Drives the rod of a 6000 N bed actuator. Positions in mm from the worm wheel's mid-plane, rearward positive.
- Wheel hub: 12.04 bore from −19 to 3, with a 14.4 recess from −22 to −19. Driven by a 4×4×16 key centred at −6; 7.7 N m.
- Spacer, 12.1 bore, from 3 to 9.6.
- Bearing: 12 bore, 9.6 to 25.5. It takes thrust both ways.
- Locknut M12×1, 4 wide, behind the bearing.
- Plastic nut, Tr16×4, 38 long: travels between −24 and −262, plus 2 at each end.
- Tip guide: 9.15 bore, 4 long, starting at −264 and serving as the front stop. An M6 screw and washer hold it.
- 6000 N push, 4000 N pull; up to 105 rpm, greased.
- Buckling safety at least 3.5.

Buckling at full extension comes first. With the nut's middle about 260 mm from the bearing and an 11.5 mm root, the pinned strut carries π²EI/L² = 25.8 kN, 4.3 times the push.

C45 bright bar of 16 mm needs no turning on the thread's crest. Journal and tip are turned, the thread is cut and its flanks polished, because they run in plastic.

A 14 mm collar, 3 mm wide, sits in the hub's recess. It passes the push to the hub over about 36 mm², or 167 MPa. From there hub, spacer and bearing line up on one journal, ground to 12 m5 so that the inner ring sits tight. A grinding wheel can't leave a sharp corner between journal and collar: with 0.015 mm of play a side, even a 0.1 mm radius would hold the hub 0.05 mm off the collar. So the journal has a groove 1 mm wide and 0.2 mm deep against the collar, and the hub seats on the collar's whole face. The M12×1 thread behind clamps the stack and takes the pull. A relief groove lets it end cleanly.

The keyway is 2.5 mm deep. At the front, a 9 mm tip, 4 mm long, carries the guide, with an M6 thread 11 mm deep for its screw.

The part in CadQuery (millimetres):

```python
"""Lead screw. Its origin is the collar's front face, at -22 in the brief's positions, and Z points forward."""

from math import radians, tan
import cadquery as cq


def lean(length, angle):
    return length * tan(radians(angle))


STROKE = 200
OVERRUN = 2  # to the hard stops; a switch that trips as late as its tolerances allow stops the rod 0.6 short of them
LEAD = 4
SCREW_D = 16
SCREW_ROOT = 11.5
FLANK = 15
NUT_REAR = -24
NUT_LENGTH = 38
COLLAR_D, COLLAR_FRONT, COLLAR_REAR, RUNOUT = 14, NUT_REAR + OVERRUN, -19, 6
THREAD_END = NUT_REAR - NUT_LENGTH - STROKE - OVERRUN
THREAD_LENGTH = COLLAR_FRONT - THREAD_END
SCREW_PHASE = 0.4  # where the groove crosses local +X
TIP_D = 9
TIP_LENGTH = 4
TIP_THREAD = 11
TIP_HOLE = 14
TIP_SCREW = 6
TIP_PITCH = 1
JOURNAL_D, JOURNAL_END, SCREW_END, LOCKNUT_THREAD = 12.01, 24, 30.5, 12  # journal ground to 12 m5
KEY_SIZE = 4
KEY_LENGTH = 16
KEY_AT = -6
KEY_FLOOR = 3.5
RELIEF, RELIEF_DEPTH = 1.5, 0.7  # the groove that ends the locknut's thread
UNDERCUT, UNDERCUT_DEPTH = 1, 0.2  # the groove that ends the journal's grinding, so that the hub seats on the collar


def half_section(*points):
    """A profile of (radius, height) points, to revolve about Z."""
    return cq.Workplane("XZ").polyline(points).close()


def thread_turn(lead, root_r, open_r, root_width, flank):
    """One right-handed turn of a trapezoidal groove, starting on +X."""
    mouth = root_width / 2 + lean(abs(open_r - root_r), flank)
    path = cq.Wire.makeHelix(lead, lead, root_r)
    section = half_section((root_r, -root_width / 2), (open_r, -mouth), (open_r, mouth), (root_r, root_width / 2))
    return section.sweep(path, isFrenet=True)


SCREW_GROOVE = LEAD / 2 - lean(SCREW_D - LEAD / 2 - SCREW_ROOT, FLANK)

r, root, journal, tip = SCREW_D / 2, SCREW_ROOT / 2 - 0.05, JOURNAL_D / 2, TIP_D / 2
collar, seat, end = (COLLAR_FRONT - x for x in (COLLAR_REAR, JOURNAL_END, SCREW_END))
top, stud, neck = THREAD_LENGTH + TIP_LENGTH, LOCKNUT_THREAD / 2, LOCKNUT_THREAD / 2 - RELIEF_DEPTH

screw = (
    half_section((0, end), (stud - 0.6, end), (stud, end + 0.6), (stud, seat - RELIEF), (neck, seat - RELIEF), (neck, seat),
                 (journal - 0.3, seat), (journal, seat + 0.6), (journal, collar - UNDERCUT), (journal - UNDERCUT_DEPTH, collar - UNDERCUT),
                 (journal - UNDERCUT_DEPTH, collar), (COLLAR_D / 2, collar), (COLLAR_D / 2, 0),
                 (root, 0), (root, RUNOUT), (r, RUNOUT), (r, THREAD_LENGTH - 1), (r - 1, THREAD_LENGTH),
                 (tip, THREAD_LENGTH), (tip, top - 0.4), (tip - 0.4, top), (0, top))
    .revolve(360, (0, 0, 0), (0, 1, 0))
    .faces(">Z").workplane().hole(TIP_SCREW - TIP_PITCH, TIP_HOLE)
    .faces(">Z").workplane().cskHole(TIP_SCREW, TIP_SCREW + 0.5, 60, TIP_THREAD)
)

keyway = (
    cq.Workplane("YZ", origin=(KEY_FLOOR, 0, COLLAR_FRONT - KEY_AT))
    .slot2D(KEY_LENGTH, KEY_SIZE, 90)
    .extrude(KEY_SIZE)
)
screw = screw.cut(keyway)

turn = thread_turn(LEAD, SCREW_ROOT / 2, r + 0.3, SCREW_GROOVE, FLANK).val()
turns = [turn.moved(cq.Location((0, 0, SCREW_PHASE + k * LEAD))) for k in range(THREAD_LENGTH // LEAD + 1)]

result = cq.Workplane(obj=screw.val().cut(*turns))
```
